This part carries a camshaft-driven fuel pump on its engine and houses the drive. Datum: pull rod axis, with z = 0 at the diaphragm face; x points to the engine.

- Engine face at x = 48; M8 studs and nuts at y = ±21, z = 22.
- Arm: 10.5 mm wide, on a 5 × 35 mm pin at x = 41, z = 36.5; up to 204 N. Its fork's underside rests at z = 27. Stops must allow 7 mm of rod lift.
- Rod head: 9 mm across, top at z = 34.3 before lifting.
- Arm spring: 6.8 mm outside, 5.2 inside, from x = 36 at z = 19.
- Rod seal: 21.6 mm across, pressed up against z = 21 by a 20 mm spring, 52 N.
- Diaphragm: 75 mm rim, 54.6 mm free bore, six M4 screws on a 66 mm circle.
- Fuel from a split diaphragm drains outside; oil must not escape along the pin.
- -20 to +100 °C; 20,000 a year.

The shape is a dome over the diaphragm, a tower over the rod and a neck to the engine. At 20,000 a year that suits a pressure die casting in aluminium A380, with the faces and holes machined.

The arm's tunnel is 11 mm wide at the pin, so its walls guide the arm with 0.25 mm each side and no washers. They draft 1.4° towards the rod. The tunnel's floor and roof are the two stops. The rod's bore ends at z = 41.8, 0.5 mm above the lifted head.

The pin's bore is reamed to 4.97 mm for a press fit, and about 12 mm of pin sits in each wall. A ball closes each end, with metal staked over it, to hold back the oil.

A 5 mm peg, 6 mm long, centres the arm spring. The engine flange is 13.8 mm thick at the studs, with a cored window to save metal. A 2 mm hole falls 8° outward from low in the dry room's wall as the drain.

The model, in FreeCAD:

```python
"""Lever housing. A ring punch closes each mouth of the pin's bore over its ball."""

from math import cos, hypot, radians, sin, tan
import FreeCAD as App
import Part
from FreeCAD import Vector

FLANGE_R, CLAMP_R = 37.5, 27.3
SCREWS = 6
SCREW_CIRCLE_R = 33
M4 = 4
M4_CORE = 3.3
STROKE, TAKE_UP, OVERTRAVEL = 4, 0.5, 2.5  # at the rod: the cam's stroke, and the free travel below and above it
TRAVEL = TAKE_UP + STROKE + OVERTRAVEL
TOWER_R, TOWER_TOP = 12, 45
FACE_X, BACK_X, SEAT_X, FACE_TOP = 48, 33, 34.2, 47.5
BOLT_Y, BOLT_Z, BOLT_D, EAR_R, GUSSET_Y = 21, 22, 8.5, 9, 15  # engine face for two M8 studs and nuts
PIVOT_X = 41
PIVOT_Z = 36.5
PIN_D = 5
LUG_Y = 24
PIN_BORE, BALL_DEPTH = 4.97, 2.7  # reamed 0.03 under the bought pin and balls
STAKE_R, STAKE_DEPTH, STAKE_LIP_R = 3.2, 0.65, 1.95
PANEL_X, PANEL_Z, PANEL_R = 22.5, 23.5, 8.8
LEDGE_Z, SPRING_ROOM_R, ROD_ROOM_R = 21, 11.3, 7.5
ARM_PLAY, TUNNEL_DRAFT, TUNNEL_ROOF = 0.25, 1.4, 37.4  # the tunnel's walls guide the arm's hub
WINDOW_Y, WINDOW_SILL, WINDOW_TOP, WINDOW_DEPTH = 12.6, 11.2, 31, 12  # cores the flange, inside the gasket's land
RETURN_X, RETURN_Z, POST_R, POST_L, PEG_R, PEG_L, BLIND_TAP = 36, 19, 3.4, 5.5, 2.5, 6, 7.8
VENT_D, VENT = 2, App.Placement(Vector(0, FLANGE_R, 1.9), App.Rotation(Vector(1, 0, 0), -98))
ARM_W = 10.5
FORK_TOP = -4.7
FORK_BOTTOM = -9.5
ROD_HEAD_H = 2.5
HEAD_Z = PIVOT_Z + FORK_TOP
ROOF_Z = HEAD_Z + ROD_HEAD_H + TRAVEL + 0.5
XZ = App.Rotation(Vector(1, 0, 0), 90)
YZ = App.Rotation(Vector(0, 1, 0), Vector(0, 0, 1), Vector(1, 0, 0))
PLAN = App.Placement(Vector(0, 0, 0), App.Rotation(Vector(0, 0, 1), -90))  # for outlines that are symmetric about x


def outline(place, *corners):
    """A polygon at a placement; a third number rounds that corner."""
    points = [Vector(c[0], c[1], 0) for c in corners]
    bends = []
    for i, corner in enumerate(corners):
        point = points[i]
        if len(corner) == 2:
            bends.append([place.multVec(point)])
            continue
        radius = corner[2]
        back = (points[i - 1] - point).normalize()
        ahead = (points[(i + 1) % len(points)] - point).normalize()
        half_angle = back.getAngle(ahead) / 2
        reach = radius / tan(half_angle)
        middle = point + (back + ahead).normalize() * (radius / sin(half_angle) - radius)
        bends.append([place.multVec(p) for p in (point + back * reach, middle, point + ahead * reach)])
    edges = []
    for i, bend in enumerate(bends):
        if len(bend) == 3:
            edges.append(Part.Arc(*bend).toShape())
        edges.append(Part.LineSegment(bend[-1], bends[(i + 1) % len(bends)][0]).toShape())
    return Part.Wire(edges)


def both_sides(place, *half):
    """An outline that is symmetric about its upright axis."""
    return outline(place, *half, *[(-c[0], *c[1:]) for c in reversed(half) if c[0]])


def round_body(*corners):
    """The solid that a half section (r, z) sweeps about z."""
    section = Part.Face(outline(App.Placement(Vector(0, 0, 0), XZ), *corners))
    return section.revolve(Vector(0, 0, 0), Vector(0, 0, 1), 360)


def loft(sections, ruled=False):
    """The solid through a row of outlines."""
    return Part.makeLoft(sections, True, ruled)


def placed(shape, place):
    """A shape moved to a placement."""
    return shape.transformed(place.toMatrix())


def tapped(d, core, thread, depth, mouth):
    """A blind tapped hole below z = 0, with a countersink."""
    return round_body((0, 0), (mouth / 2, 0), (d / 2, (d - mouth) / 2), (d / 2, -thread), (core / 2, -thread), (core / 2, -depth), (0, -depth - 0.3 * core))


SCREW_ANGLES = [radians(360 / SCREWS * i) for i in range(SCREWS)]
SCREW_PLACES = [App.Placement(Vector(SCREW_CIRCLE_R * cos(a), SCREW_CIRCLE_R * sin(a), 0), App.Rotation(Vector(1, 0, 0), 180)) for a in SCREW_ANGLES]
LUG_PLACES = [App.Placement(Vector(PIVOT_X, side * LUG_Y, PIVOT_Z), App.Rotation(Vector(1, 0, 0), -90 * side)) for side in (-1, 1)]


def rib_section(y):
    """The outline of the rib behind the tower, drafted from the plane y = 0."""
    inset = abs(y) * tan(radians(5))
    bottom, top = 15 + inset, TOWER_TOP - 1 - inset
    lean = 1.5 / (TOWER_TOP - 16)
    back = -16 + inset * hypot(1, lean)
    return outline(App.Placement(Vector(0, y, 0), XZ),
                   (back + (bottom - 15) * lean, bottom), (-9 - inset, bottom), (-9 - inset, top),
                   (back + (top - 15) * lean, top, 1.5 - inset))


def housing_outside():
    """The lever housing's skin, drafted from the plane y = 0."""
    # flange, dome and rod tower
    tower = round_body((0, 0), (FLANGE_R, 0), (FLANGE_R, 2.8, 0.8), (34.7, 6.4, 1.5), (29, 7, 3), (14.5, 22, 3), (TOWER_R, 24.5, 3),
                       (TOWER_R - 0.4, TOWER_TOP - 0.4, 1.5), (0, TOWER_TOP))
    # rib behind the tower
    rib = loft([rib_section(y) for y in (-2, 0, 2)], ruled=True)

    def at_rib_root(edge):
        """Whether an edge lies on both the tower and the rib."""
        middle = Part.Vertex(edge.valueAt((edge.FirstParameter + edge.LastParameter) / 2))
        return tower.distToShape(middle)[0] < 0.01 and rib.distToShape(middle)[0] < 0.01

    skin = tower.fuse(rib)
    skin = skin.makeFillet(1.2, [e for e in skin.Edges if not e.Degenerated and at_rib_root(e)])

    # neck with its flared top rib: x, wall, rib, rib's underside, crown, top
    neck = loft([
        both_sides(App.Placement(Vector(x, 0, 0), YZ),
                   (wall, 4), (wall, under - 0.2, 0.6), (flare, under, 0.5), (flare, 39.3, 1), (crown, top - 0.2, 2), (0, top))
        for x, wall, flare, under, crown, top in ((2, 7.3, 8.8, 38, 5.6, 41.8), (26, 9.2, 11, 35.2, 6, 43.6), (35, 9.8, 13.6, 34.2, 7, 45))
    ], ruled=True)
    skin = skin.fuse(neck)
    panel = round_body((0, 0), (PANEL_R - 0.3, 0, 0.8), (PANEL_R + 0.5, 3), (0, 3))
    for side in (-1, 1):
        skin = skin.cut(placed(panel, App.Placement(Vector(PANEL_X, side * 7.7, PANEL_Z), App.Rotation(Vector(1, 0, 0), -90 * side))))

    # round-bottomed gusset under the engine flange
    gusset = loft([
        both_sides(App.Placement(Vector(x, 0, 0), YZ),
                   (0, side / 4), (7.5, side / 4 + 0.6, 10), (GUSSET_Y, side, 0.8), (GUSSET_Y, 13.5), (0, 14))
        for x, side in ((BACK_X - 2, 3.5), (FACE_X + 1, 9.3))
    ])
    skin = skin.fuse(gusset)

    # engine flange with two ears, whose backs are flat for the nuts
    plan = both_sides(PLAN, (0, SEAT_X - 0.2), (BOLT_Y + EAR_R + 1, SEAT_X + 0.15), (BOLT_Y + EAR_R + 1, FACE_X + 3))
    ears = both_sides(App.Placement(Vector(BACK_X, 0, 0), YZ),
                      (0, 6), (BOLT_Y + EAR_R, BOLT_Z - 6.6, EAR_R), (BOLT_Y + EAR_R, BOLT_Z + EAR_R - 0.3, EAR_R - 0.3),
                      (12.5, BOLT_Z + EAR_R + 0.3), (12.5, 39.6, 2), (7, 45.3, 3), (0, 45.5))
    flange = Part.Face(ears).extrude(Vector(FACE_X + 2 - BACK_X, 0, 0)).common(Part.Face(plan).extrude(Vector(0, 0, 50)))
    back_edges = [e for e in flange.Edges if e.CenterOfMass.x < SEAT_X + 1 and abs(e.CenterOfMass.y) > 13]
    skin = skin.fuse(flange.makeFillet(1, back_edges))

    # its crown carries the gasket's land over the tunnel
    land = loft([
        both_sides(App.Placement(Vector(x, 0, 0), YZ), (foot, 30), (11.5, top - 5, 2), (7, top - 0.2, 3), (0, top))
        for x, foot, top in ((SEAT_X + 2, 12, 43.5), (FACE_X + 1, 17.5, FACE_TOP + 0.3))
    ])
    skin = skin.fuse(land)

    # pivot lugs
    lugs = loft([
        outline(App.Placement(Vector(0, y, 0), XZ), (x0, 27), (x1, 27), (x1, top, 2.5), (x0, top, 2.5))
        for y, x0, x1, top in ((LUG_Y, 35.8, 46.2, 41.5), (0, SEAT_X + 0.1, FACE_X + 1, 42.3), (-LUG_Y, 35.8, 46.2, 41.5))
    ], ruled=True)
    skin = skin.fuse(lugs)
    return skin.cut(Part.makeBox(10, 100, 200, Vector(FACE_X, -50, -100)))


def spring_room():
    """The dry room over the diaphragm, the seal's ledge, the rod's bore and a pocket that cores the neck"""
    room = round_body((0, -1), (30, -1), (30, 0), (CLAMP_R, 0, 2), (26, 4.8, 2), (SPRING_ROOM_R + 0.3, 18.5, 2), (SPRING_ROOM_R, LEDGE_Z, 0.4),
                      (ROD_ROOM_R, LEDGE_Z, 0.5), (ROD_ROOM_R - 0.6, ROOF_Z, 1), (0, ROOF_Z))
    height = LEDGE_Z - 2.5
    pocket = loft([
        both_sides(App.Placement(Vector(20, 0, z), App.Rotation()),
                   (6.3 - inset, inset - 5, 3 - inset), (6.3 - inset, 5 - inset, 3 - inset))
        for z, inset in ((3, 0), (3 + height, height * tan(radians(2.5))))
    ], ruled=True)
    top = max(pocket.Faces, key=lambda f: f.CenterOfMass.z)
    return room.fuse(pocket.makeFillet(1, top.Edges))


def arm_room():
    """The arm's tunnel with its two stops, and the return spring's seat and peg"""
    stop, mouth, slope = PIVOT_Z + FORK_BOTTOM, FACE_X + 1, tan(radians(TUNNEL_DRAFT))
    plan = both_sides(PLAN, *[(ARM_W / 2 + ARM_PLAY + (x - PIVOT_X) * slope, x) for x in (0, mouth)])
    profile = outline(App.Placement(Vector(0, 8, 0), XZ),
                      (2, stop + 0.08), (9, stop - 0.1, 3), (RETURN_X - POST_L, 25, 0.8), (RETURN_X - POST_L, 12, 1.5), (36.4, 11.7, 1), (36.8, 7.4, 1), (mouth, 7),
                      (mouth, 42.8), (PIVOT_X, 42.5, 20), (2, TUNNEL_ROOF))
    tunnel = Part.Face(profile).extrude(Vector(0, -16, 0)).common(Part.Face(plan).extrude(Vector(0, 0, 50)))
    across = sorted(tunnel.Faces, key=lambda f: f.CenterOfMass.y)
    wall_edges = [e for wall in (across[0], across[-1]) for e in wall.Edges if 2.5 < e.CenterOfMass.x < FACE_X + 0.9]
    tunnel = tunnel.makeFillet(0.55, wall_edges)
    window = loft([
        both_sides(App.Placement(Vector(x, 0, 0), YZ),
                   (WINDOW_Y - inset, WINDOW_SILL + inset, 5 - inset), (WINDOW_Y - inset, WINDOW_TOP - inset, 2 - inset))
        for x, inset in ((mouth, 0), (mouth - WINDOW_DEPTH, WINDOW_DEPTH * tan(radians(3))))
    ], ruled=True)
    end = min(window.Faces, key=lambda f: f.CenterOfMass.x)
    window = window.makeFillet(1, end.Edges)
    peg = round_body((0, -POST_L), (POST_R + 0.3, -POST_L), (POST_R, 0), (PEG_R, 0), (PEG_R - 0.4, PEG_L, 0.8), (0, PEG_L))
    return tunnel.fuse(window).cut(placed(peg, App.Placement(Vector(RETURN_X, 0, RETURN_Z), App.Rotation(Vector(0, 1, 0), 90))))


def housing_blank():
    """The lever housing as machined, before the ball plugs are staked in."""
    housing = housing_outside().cut(spring_room()).cut(arm_room())
    for y in (-BOLT_Y, BOLT_Y):
        housing = housing.cut(Part.makeCylinder(BOLT_D / 2, 17, Vector(FACE_X, y, BOLT_Z), Vector(-1, 0, 0)))
    bore = round_body((0, 0), (PIN_BORE / 2 + 0.3, 0), (PIN_BORE / 2, -0.3), (PIN_BORE / 2, -LUG_Y), (0, -LUG_Y))
    for place in LUG_PLACES:
        housing = housing.cut(placed(bore, place))
    screw_hole = tapped(M4, M4_CORE, BLIND_TAP, BLIND_TAP + 1.3, M4 + 0.6)
    for place in SCREW_PLACES:
        housing = housing.cut(placed(screw_hole, place))
    return housing.cut(placed(Part.makeCylinder(VENT_D / 2, 26, Vector(0, 0, -13)), VENT))


housing = housing_blank()
punch = Part.makeCylinder(STAKE_R, STAKE_DEPTH, Vector(0, 0, -STAKE_DEPTH))
stake = round_body((STAKE_LIP_R, -STAKE_DEPTH), (STAKE_R, -STAKE_DEPTH), (STAKE_R, -BALL_DEPTH), (PIN_D / 2, -BALL_DEPTH),
                   (PIN_D / 2 - 0.1, 0.8 - BALL_DEPTH), (STAKE_LIP_R, 1.6 - BALL_DEPTH))
for place in LUG_PLACES:
    housing = housing.cut(placed(punch, place)).fuse(placed(stake, place))

result = housing.removeSplitter()
Part.show(result)
```
